This part joins the shoulder and elbow of a 200 kg robot; 400 a year, hosed down.

Datum: shoulder axis at the robot's middle; x forward, y along the axis, z toward the elbow.

- Shoulder reducer: face y −30, 270 across, 18 M16 on 196.
- Elbow reducer: z 1,050, face y −225, 196 across, 18 M12 on 156.
- Screws of both reducers: three groups of six, 15° apart, centred at 0°, 120° and 240° from x.
- Balancer eye, 28 wide, 35 bore: (−204, −180, −51), pulls up to 32 kN in quick moves.
- Shoulder buffers: 160 kN at radius 246, y 45, at 13° and 225° from x toward −z.
- Elbow buffers, M12, 63 across, 95 kN: (±87, −152, 865), 50° off z.
- Harness, 29 thick: clamped at y −312, z 165 and y −256, z 820.
- M8 zeroing cartridges: (−74, 56, 202), (190, −184, 1,097).
- Oil plugs, M16 × 1.5: (0, −68, 0), (0, −264, 1,082). Earth screw, M6: (0, −213, 888).

Peak moments of the drives: 22,500 N m at the shoulder, 9,300 at the elbow. Stiffness matters more than weight.

Stiffness, many attachments and 400 a year lead to one sand casting in ductile iron. It is more than twice as stiff as aluminium, and cheaper.

A 13 mm web runs up the part. On one side of it are open pockets between 12 mm ribs, which a core can form. On the other a closed back makes a channel for the harness, with a window at each end.

Near the elbow the side walls are 13 mm thick at their open edge and 9 at the web, and about 160 mm apart between their middles. The drive's 9,300 N m is not the worst: an elbow buffer's 95 kN, 198 mm from the axis, makes 18,800 N m and loads each wall with 118 kN. If only 120 mm of its depth counts, at 9 mm thick, that is 109 MPa, less than half of the 250 at which common ductile iron yields.

The hubs are 35 mm thick under the M16 screws and 28 under the M12, and bear outside 110 mm only. Two ears take the balancer's pin; 32 kN presses on their bores with about 15 MPa. Lugs for the shoulder's buffers, bosses for the elbow's and ears for the cartridges are cast on.

The model, in build123d:

```python
"""Link arm."""

import functools
import math
from bisect import bisect
from collections import namedtuple
from itertools import accumulate
from build123d import *

Holes = namedtuple("Holes", "plane spots d depth kind", defaults=["drill"])  # kind: drill, ream, tap, or port (fine thread)
Seat = namedtuple("Seat", "plane d inner high spots lead", defaults=[((0, 0),), 0])  # a milled ring from inner to d, cleared so high; lead: the chamfer at its top
Bearing = namedtuple("Bearing", "name bore d wide grams")
Ring = namedtuple("Ring", "circle count thread")
Reducer = namedtuple("Reducer", "name ratio grams body bore carrier pack flange flange_from flange_to pilot length mouth centre pinion case_ring carrier_ring post_step grip output_seal case_seal motor", defaults=[None])  # seals: bores of its O-rings; motor: the one on its case
Motor = namedtuple("Motor", "name grams torque amps flange body long cap cap_long pilot circle thread shaft shaft_long stator rotor stack socket plug wire cable")  # plug: its thread; wire: mm2; cable: across (on A2, of each phase's)
Buffer = namedtuple("Buffer", "d high thread stud grams rating")


def polar(radius, degrees):
    return radius * math.cos(math.radians(degrees)), radius * math.sin(math.radians(degrees))


def back(plane, offset=0.0):
    """The plane so far along, looking the other way."""
    return Plane(plane.offset(offset).origin, plane.x_dir, -plane.z_dir)


def carrier_spots(size):
    """A reducer's output holes: a group in each of the carrier's three posts."""
    circle, count, _ = size.carrier_ring
    return [polar(circle / 2, post + (k - (count / 3 - 1) / 2) * size.post_step) for post in (0, 120, 240) for k in range(count // 3)]


def pair(pitch):
    return [(-pitch / 2, 0), (pitch / 2, 0)]


def gauge_hole(gauge):
    return Holes(gauge, CENTRE, 8, GAUGE_EAR + 2.5, "tap")


def pivot_threads(clevis):
    return Holes(clevis.offset(PIVOT_SEAT), PIVOT_SCREWS, 6, 14, "tap")


CENTRE = [(0, 0)]
STOCK = 3  # on cast faces that are machined
DRAFT = 1.5
PITCH = {3: 0.5, 4: 0.7, 5: 0.8, 6: 1, 8: 1.25, 10: 1.5, 12: 1.75, 16: 2, 20: 2.5, 24: 3}  # ISO 261
CLEAR = {3: 3.4, 4: 4.5, 5: 5.5, 6: 6.6, 8: 9, 10: 11, 12: 13.5, 16: 17.5, 20: 22, 24: 26}  # ISO 273
LINK_LONG = 1050
RANGE = dict(A1=(-185, 185), A2=(-142, 0), A3=(-120, 148), A4=(-350, 350), A5=(-125, 125), A6=(-350, 350))
ALONG_Y = Plane((0, 0, 0), (1, 0, 0), (0, 1, 0))
ELBOW = Plane((0, 0, LINK_LONG), (1, 0, 0), (0, 1, 0))  # A3 in the link arm
GAUGE_EAR = 12
SHOULDER_MOTOR = Motor("AC servo motor 11 kW, 48 N m at stall, 3500 rpm, 400 V, with brake 110 N m, resolver, winding thermistor and oil-tight shaft seal", (8600, 14800, 12000, 3600, 380, 220), 48, 29, 220, 200, 224, 140, 35, 200, 235, 12, 38, 58, 186, 132, 124, 25, 40, 10, 8.4)
SHOULDER_GEAR = Reducer("cycloidal reducer size 900, ratio 250, 9000 N m, main bearings 20000 N m", 250, (42000, 33500, 7700, 2600, 2600, 500), 328, 302, 270, 160, 384, 102, 170, 310, 182, 200, 64, 52, Ring(356, 24, 12), Ring(196, 18, 16), 15, 42, 140, 204, SHOULDER_MOTOR)
ELBOW_GEAR = Reducer("cycloidal reducer size 380, ratio 221, 3720 N m, main bearings 7050 N m", 221, (18900, 11200, 2700, 800, 950, 490), 245, 222, 196, 108, 296, 65, 113, 230, 121, 62, 56, 45, Ring(270, 16, 12), Ring(156, 18, 12), 15, 35, 120, 0)
ELBOW_BUFFER = Buffer(63, 40, 12, 16, 390, "steel-capped, 900 J at 95 kN")
CLAMP_PITCH = 66
CLAMP_WIDE = 30
BALANCER_PLANE = Plane.XZ.offset(180)
BALANCER_TILT = 14
BALANCER_CRANK = 210
LINK_CLEVIS = Plane(BALANCER_PLANE.location * Pos(*polar(BALANCER_CRANK, 180 + BALANCER_TILT)))
B22207 = Bearing("22207", 35, 72, 28, 520)
EAR_RADIUS, EAR_FROM, EAR_TO, EAR_ROOT, EAR_BOSS, CLEVIS_GAP = 45, 18, 47, 6, 56, B22207.wide + 0.4  # the bosses between the ears locate a bearing's inner ring
PIVOT_SEAT = EAR_TO - STOCK
PIVOT_RECESS = 68
PIVOT_SCREWS = pair(52)
A2_FACE = -30
STOP_ANGLE = 138
A2_GAUGE = back(Plane(ALONG_Y.location * Rot(0, 0, 250) * Pos(215, 0, 56)))
LINK_ROWS = [(-178, 55, 96, 140), (-130, 112, 96, 225), (-60, 142, 96, 325), (20, 146, 96, 392), (120, 128, 97, 432), (220, 113, 101, 434),
             (440, 102, 119, 398), (620, 94, 128, 362), (770, 90, 128, 336), (900, 89, 128, 312), (1040, 88, 128, 282)]
LINK_FULL, LINK_WALL, RIB_THICK, POCKET_FLOOR, POCKET_CORNER = 2.8, 13, 12, -200, 6
RIB_LINE = [(110, 78), (150, 48), (200, 22), (245, 6), (280, 0), (320, 6), (395, 26), (503, 47), (650, 50), (738, 39), (838, 25), (900, 22)]  # along, from the middle
SIDE_BAYS, MIDDLE_BAYS = (30, 338, 502, 652, 778, 884), [(146, 222), (338, 395), (395, 738), (738, 884)]
LOWER_HUB = [(0, -150), (270, -150), (280, -88, 30), (372, -36, 40), (380, 30, 4), (396, 30, 3), (396, 68), (0, 68)]
LOWER_BELL = [(0, -27), (264, -27), (264, -25), (338, -25, 4), (340, 68), (0, 68)]
UPPER_HUB = [(0, -264), (98, -264), (104, -256), (272, -256, 26), (296, -163, 4), (0, -163)]
UPPER_BELL = [(0, -222), (190, -222), (190, -220), (254, -220, 4), (256, -163), (308, -163), (312, -120), (0, -120)]
LOWER_WELL = [(0, -68), (240, -68, 6), (244, -270), (286, -304), (290, -460), (0, -460)]  # the way to the A2 screws
UPPER_WELL = [(0, -264), (98, -264), (104, -256), (196, -256), (204, -460), (0, -460)]
LINK_WINDOWS = [(150, 260, 104, -300), (900, 300, 94, -262)]  # middle, long, wide, depth: where the harness goes in and out
LINK_BEAD = (168, 262, 120, -422)  # the flat rim round the lower one
WELL_LIP = [(0, -205), (200, -205), (256, -262), (258, -460), (0, -460)]  # blunts the well's lower edge
A2_LUG, LUG_FROM, LUG_TO = [(172, 0), (266, 0, 4), (264, 36, 10), (176, 72), (160, 66)], -5, 68  # its face is radial; 160 kN bend it by 160 MPa
LINK_EAR = [(120, -60), (120, 128)]  # the foot of the balancer's clevis, from its pin
LUG_MIDDLE = STOP_ANGLE - 90 - sum(RANGE["A2"]) / 2
LUG_SPREAD = (RANGE["A2"][1] - RANGE["A2"][0]) / 2 + 35
A3_STOP_BELOW, A3_STOP_OUT, A3_STOP_Y, A3_STOP_TILT, A3_STOP_LONG = 185, 87, -152, 40, 36
A3_BUFFERS = [Plane(Pos(s * A3_STOP_OUT, A3_STOP_Y, LINK_LONG - A3_STOP_BELOW) * Rot(0, s * (90 - A3_STOP_TILT), 0)) for s in (1, -1)]
LINK_CLAMP = Plane((0, -312, 165), (1, 0, 0), (0, -1, 0))
ELBOW_CLAMP = Plane((0, -256, 820), (1, 0, 0), (0, -1, 0))
A2_OUT, A3_OUT = ALONG_Y.offset(A2_FACE), ELBOW.offset(-225)
A3_LUG_ANGLE = sum(RANGE["A3"]) / 2
A3_GAUGE = back(Plane(ELBOW.location * Rot(0, 0, -A3_LUG_ANGLE) * Pos(196, 0, -184)))  # it faces the end of the forearm's stop lug
A2_CARRIER = Holes(back(A2_OUT, -35), carrier_spots(SHOULDER_GEAR), CLEAR[16], 37)
A3_CARRIER = Holes(back(A3_OUT, -28), carrier_spots(ELBOW_GEAR), CLEAR[12], 30)
A2_PLUG, A3_PLUG = Holes(back(A2_OUT, -38), CENTRE, 16, 46, "port"), Holes(back(ELBOW, -264), [(0, 32)], 16, 47, "port")
LINK_SEATS = dict(inner=[Seat(A2_OUT, SHOULDER_GEAR.carrier, 90, 8), Seat(A3_OUT, ELBOW_GEAR.carrier, 90, 8)],
                  outer=[Seat(A2_CARRIER.plane, 224, 168, 4), Seat(A3_CARRIER.plane, 180, 132, 4)])
HUB_RELIEF = (110, 3)  # the hubs bear outside this diameter only
LINK_EARTH = Holes(Plane((0, POCKET_FLOOR - LINK_WALL, 888), (0, 0, -1), (0, -1, 0)), CENTRE, 6, 11, "tap")
LINK_HOLES = [LINK_EARTH, Holes(A2_OUT, A2_CARRIER.spots, CLEAR[16], 37), Holes(A3_OUT, A3_CARRIER.spots, CLEAR[12], 30), *(Holes(p, CENTRE, ELBOW_BUFFER.thread, 20, "tap") for p in A3_BUFFERS),
              *(Holes(p, pair(CLAMP_PITCH), 6, 14, "tap") for p in (LINK_CLAMP, ELBOW_CLAMP)), gauge_hole(A2_GAUGE), gauge_hole(A3_GAUGE), pivot_threads(LINK_CLEVIS)]


def outline(points):
    """A face through corners (u, v) or (u, v, radius)."""
    with BuildSketch(mode=Mode.PRIVATE) as sketch:
        with BuildLine():
            Polyline([p[:2] for p in points], close=True)
        make_face()
        for u, v, radius in (p for p in points if len(p) == 3):
            fillet(sketch.vertices().sort_by_distance((u, v, 0))[0], radius)
    return sketch.face()


def turned(points, plane=Plane.XY, mode=Mode.ADD):
    """Revolves an outline of (diameter, place) or (diameter, place, radius) about the plane's z."""
    face = outline([(p[0] / 2, *p[1:]) for p in points])
    return revolve(plane.location * Plane.XZ.location * face, Axis(plane.origin, plane.z_dir), mode=mode)


def slab(points, start, end, plane=Plane.XY, mode=Mode.ADD, taper=0):
    """Extrudes an outline, or a face, from start to end along the plane's z."""
    face = points if isinstance(points, Face) else outline(points)
    return extrude(plane.offset(start).location * face, abs(end - start), dir=plane.z_dir * math.copysign(1, end - start), taper=taper, mode=mode)


def rod(d, start, end, plane=Plane.XY, spots=CENTRE, mode=Mode.ADD):
    with Locations(plane.offset((start + end) / 2)), Locations(*spots):
        Cylinder(d / 2, abs(end - start), mode=mode)


def bore(d, start, end, plane=Plane.XY, spots=CENTRE):
    rod(d, start, end, plane, spots, Mode.SUBTRACT)


def oblong(long, wide, radius=0, at=(0, 0)):
    """The corners of a rectangle."""
    return [(at[0] + i * long / 2, at[1] + j * wide / 2, radius)[:3 if radius else 2] for i, j in ((-1, -1), (1, -1), (1, 1), (-1, 1))]


def pitch_of(holes):
    return 1.5 if holes.kind == "port" else PITCH[holes.d]


def drill_size(holes):
    """The drill for these holes, and how deep its full diameter goes."""
    if holes.kind in ("tap", "port"):
        return round(holes.d - pitch_of(holes), 1), holes.depth + 2 * pitch_of(holes)
    return round(holes.d) - 0.25 if holes.kind == "ream" else holes.d, holes.depth


def point_of(d):
    """The length of a 118 degree drill's point."""
    return d / 2 / math.tan(math.radians(59))


def drill(*groups):
    for holes in groups:
        d, depth = drill_size(holes)
        step = [(holes.d, -holes.depth)] * (d < holes.d) + [(d, -holes.depth)] * (depth > holes.depth)
        with BuildPart(mode=Mode.PRIVATE) as tool:
            turned([(0, 1), (holes.d, 1), *step, (d, -depth), (0, -depth - point_of(d))])
        with Locations(holes.plane), Locations(*holes.spots):
            add(tool.part, mode=Mode.SUBTRACT)


def mill(*seats):
    for seat in seats:
        with BuildPart(mode=Mode.PRIVATE) as tool:
            mouth = [(seat.d + 2 * seat.lead, seat.high)] * bool(seat.lead)
            turned([(seat.inner, 0), (seat.d, 0), (seat.d, seat.high - seat.lead), *mouth, (seat.inner, seat.high)])
        with Locations(seat.plane), Locations(*seat.spots):
            add(tool.part, mode=Mode.SUBTRACT)


def every(seats):
    return [seat for side in seats.values() for seat in side]


def slot(long, wide):
    with BuildSketch(mode=Mode.PRIVATE) as sketch:
        SlotOverall(long, wide)
    return sketch.face()


def section(x, y0, y1, z0, z1, n, mid, strips):
    """A sculpted outline across X: y0 to y1 wide at height mid, z0 to z1 high; n is 2 for an ellipse and 6 for nearly square, above and below."""
    y, half, edges = (y0 + y1) / 2, (y1 - y0) / 2, []
    for high, power in zip((z1 - mid, z0 - mid), n):
        if abs(high) < 1e-6:
            edges.append(Edge.make_line((x, y1, mid), (x, y0, mid)))
            continue
        lean = math.tan(math.radians(DRAFT)) * abs(high)
        turns = [k * math.pi / 400 for k in range(401)]
        rise = [abs(math.sin(t)) ** (2 / power) if 0 < k < 400 else 0 for k, t in enumerate(turns)]
        fine = [Vector(x, y + (half - lean * r) * math.copysign(abs(math.cos(t)) ** (2 / power), math.cos(t)), mid + high * r) for t, r in zip(turns, rise)]
        run = [0, *accumulate((b - a).length for a, b in zip(fine, fine[1:]))]
        spots = [(bisect(run, s := run[-1] * k / 16) - 1, s) for k in range(1, 16)]
        points = [fine[0], *(fine[i] + (fine[i + 1] - fine[i]) * ((s - run[i]) / (run[i + 1] - run[i])) for i, s in spots), fine[-1]]
        ways = [Vector(0, -lean, way * high).normalized() * (run[-1] / 16) for way in (1, -1)]
        arch = Edge.make_spline(points, ways, parameters=list(range(17)), scale=False)
        edges += [arch.trim(k / strips, (k + 1) / strips) for k in range(strips)] if strips > 1 else [arch]
    return Wire(edges)


def between(rows, x):
    """The row at x, on curves that pass through the given rows and never overshoot them."""
    rates = [[(v - u) / (b[0] - a[0]) for u, v in zip(a, b)] for a, b in zip(rows, rows[1:])]
    slopes = [rates[0], *([2 * p * q / (p + q) if p * q > 0 else 0 for p, q in zip(a, b)] for a, b in zip(rates, rates[1:])), rates[-1]]
    k = min(max(bisect([r[0] for r in rows], x) - 1, 0), len(rows) - 2)
    h = rows[k + 1][0] - rows[k][0]
    t = min(max((x - rows[k][0]) / h, 0), 1)
    return [(1 + 2 * t) * (1 - t) ** 2 * a + t * (1 - t) ** 2 * h * p + t * t * (3 - 2 * t) * b + t * t * (t - 1) * h * q for a, b, p, q in zip(rows[k], rows[k + 1], slopes[k], slopes[k + 1])]


def sculpted(rows, at=Plane.XY, wall=0.0, span=None, count=14, strips=1):
    """A smooth solid along the plane's x through rows (x, y0, y1, z0, z1, (n above, n below), mid); with a wall, the room inside it. Each half is skinned in so many strips."""
    flat = [(*r[:5], *r[5], r[6]) for r in rows]
    start, end = span or (rows[0][0], rows[-1][0])
    wires = []
    for x in (start + (end - start) * k / (count - 1) for k in range(count)):
        r, ahead = between(flat, x), between(flat, x + 1)
        sides = [r[i] + wall * math.hypot(1, ahead[i] - r[i]) * (1 if i % 2 else -1) for i in range(1, 5)]
        wires.append(at.location * section(x, *sides, r[5:7], max(r[7], sides[2]), strips))
    return Solid.make_loft(wires)


def ear(foot):
    """A clevis's ear: from a foot, whose corners go counter-clockwise, two tangents run round the pin at the origin."""
    first, last = (math.degrees(math.atan2(v, u) + side * math.acos(EAR_RADIUS / math.hypot(u, v))) for (u, v, *_), side in ((foot[0], -1), (foot[-1], 1)))
    with BuildSketch(mode=Mode.PRIVATE) as sketch:
        with BuildLine():
            Polyline(polar(EAR_RADIUS, first), *(p[:2] for p in foot), polar(EAR_RADIUS, last))
            CenterArc((0, 0), EAR_RADIUS, last, (first - last) % 360)
        make_face()
        for u, v, radius in (p for p in foot if len(p) == 3):
            fillet(sketch.vertices().sort_by_distance((u, v, 0))[0], radius)
    return sketch.face()


def clevis_bosses(clevis):
    for plane in (clevis, back(clevis)):
        turned([(0, CLEVIS_GAP / 2 - STOCK), (EAR_BOSS, CLEVIS_GAP / 2 - STOCK), (EAR_BOSS + 4, EAR_FROM), (0, EAR_FROM)], plane)


def bore_clevis(clevis):
    """The gap between its bosses, the seat of the pin's flange, and the pin's bore through both ears."""
    bore(2 * EAR_RADIUS, -CLEVIS_GAP / 2, CLEVIS_GAP / 2, clevis)
    bore(PIVOT_RECESS, PIVOT_SEAT, EAR_TO + 1, clevis)
    bore(B22207.bore, -EAR_TO - 1, EAR_TO, clevis)


OUTWARD = Plane((0, 0, 0), (0, 0, 1), (0, -1, 0))  # rows along z, wide in x, high in -y


def link_rows():
    return [(z, -half, half, face, rear, (LINK_FULL, LINK_FULL), face) for z, half, face, rear in LINK_ROWS]


@functools.cache
def link_skin():
    with BuildPart() as skin:
        add(sculpted(link_rows(), OUTWARD, count=26))
        turned(LOWER_HUB, ALONG_Y)
        fillet(skin.edges(Select.NEW), 12)
        turned(UPPER_HUB, ELBOW)
        z, long, wide, rim = LINK_BEAD
        slab(slot(long, wide), 300, -rim, Plane((0, 0, z), (0, 0, 1), (0, -1, 0)))
        split(bisect_by=ALONG_Y.offset(rim))
        for side in (-1, 1):
            slab([(u, side * v, *rest) for u, v, *rest in A2_LUG], LUG_FROM, LUG_TO, Plane(ALONG_Y.location * Rot(0, 0, LUG_MIDDLE + side * LUG_SPREAD)))
        for gauge, long in ((A2_GAUGE, 44), (A3_GAUGE, 72)):
            slab(oblong(long, 28, 12, (14 - long / 2, 0)), -GAUGE_EAR, 0, gauge)
        for stop in A3_BUFFERS:
            rod(ELBOW_BUFFER.d + 5, -A3_STOP_LONG, 0, stop)
        for side in (-1, 1):
            slab(ear(LINK_EAR), side * EAR_FROM, side * EAR_TO, LINK_CLEVIS)
            fillet(skin.edges(Select.NEW), EAR_ROOT)
        clevis_bosses(LINK_CLEVIS)
    return skin.part


def lattice_pocket(start, end, left, right):
    """One bay between two cross ribs; left and right give its sides at each place along the link."""
    places = [start + RIB_THICK / 2 + (end - start - RIB_THICK) * k / 8 for k in range(9)]
    with BuildSketch(mode=Mode.PRIVATE) as bay:
        with BuildLine():
            a = Spline([(left(z), z) for z in places])
            b = Spline([(right(z), z) for z in places])
            Line(a @ 0, b @ 0)
            Line(a @ 1, b @ 1)
        make_face()
        for z in (places[0], places[-1]):
            fillet(bay.vertices().filter_by_position(Axis.Y, z - 0.01, z + 0.01), min(POCKET_CORNER, (right(z) - left(z)) / 3))
    return bay.face()


@functools.cache
def link_rooms():
    """The lattice pockets and both bells on the inner side, and the cable way behind the web."""
    def rib(z):
        return between(RIB_LINE, z)[1]

    def wall(z):
        return min(between(LINK_ROWS, z)[1], 126) - LINK_WALL

    with BuildPart() as pockets:
        for start, end in zip(SIDE_BAYS, SIDE_BAYS[1:]):
            slab(lattice_pocket(start, end, lambda z: rib(z) + RIB_THICK / 2, wall), 90, -POCKET_FLOOR, Plane.XZ)
        mirror(about=Plane.YZ)
        for start, end in MIDDLE_BAYS:
            slab(lattice_pocket(start, end, lambda z: RIB_THICK / 2 - rib(z), lambda z: rib(z) - RIB_THICK / 2), 90, -POCKET_FLOOR, Plane.XZ)
        turned([(0, -210), (272, -210), (300, -85), (0, -85)], ALONG_Y, Mode.SUBTRACT)
        for stop in A3_BUFFERS:
            bore(ELBOW_BUFFER.d + 7, -A3_STOP_LONG - 1, 0, stop)
            rod(ELBOW_BUFFER.d + 11, 0, ELBOW_BUFFER.high, stop)
        turned(LOWER_BELL, ALONG_Y)
        turned(UPPER_BELL, ELBOW)
        for hub in (A2_OUT, A3_OUT):
            rod(HUB_RELIEF[0], -HUB_RELIEF[1], 10, hub)
    with BuildPart() as way:
        add(sculpted(link_rows(), OUTWARD, LINK_WALL, (40, 900)))
        split(bisect_by=back(ALONG_Y, POCKET_FLOOR - LINK_WALL))
        turned(LOWER_WELL, ALONG_Y)
        turned(WELL_LIP, Plane(Pos(0, 0, -20) * ALONG_Y.location))
        for z, long, wide, depth in LINK_WINDOWS:
            slab(slot(long, wide), -depth, 460, Plane((0, 0, z), (0, 0, 1), (0, -1, 0)))
        bore(100, -264, -200, ELBOW)
        turned(UPPER_WELL, ELBOW)
        for pad in (LINK_CLAMP, ELBOW_CLAMP):
            for spot in pair(CLAMP_PITCH):
                slab(oblong(18, CLAMP_WIDE, 5, spot), pad.origin.Y - POCKET_FLOOR, 0, pad, Mode.SUBTRACT)
    return pockets.part, way.part


with BuildPart() as link:
    add(link_skin())
    add(link_rooms(), mode=Mode.SUBTRACT)
    mill(*every(LINK_SEATS))
    bore_clevis(LINK_CLEVIS)
    drill(A2_PLUG, A3_PLUG, *LINK_HOLES)

result = link.part
```
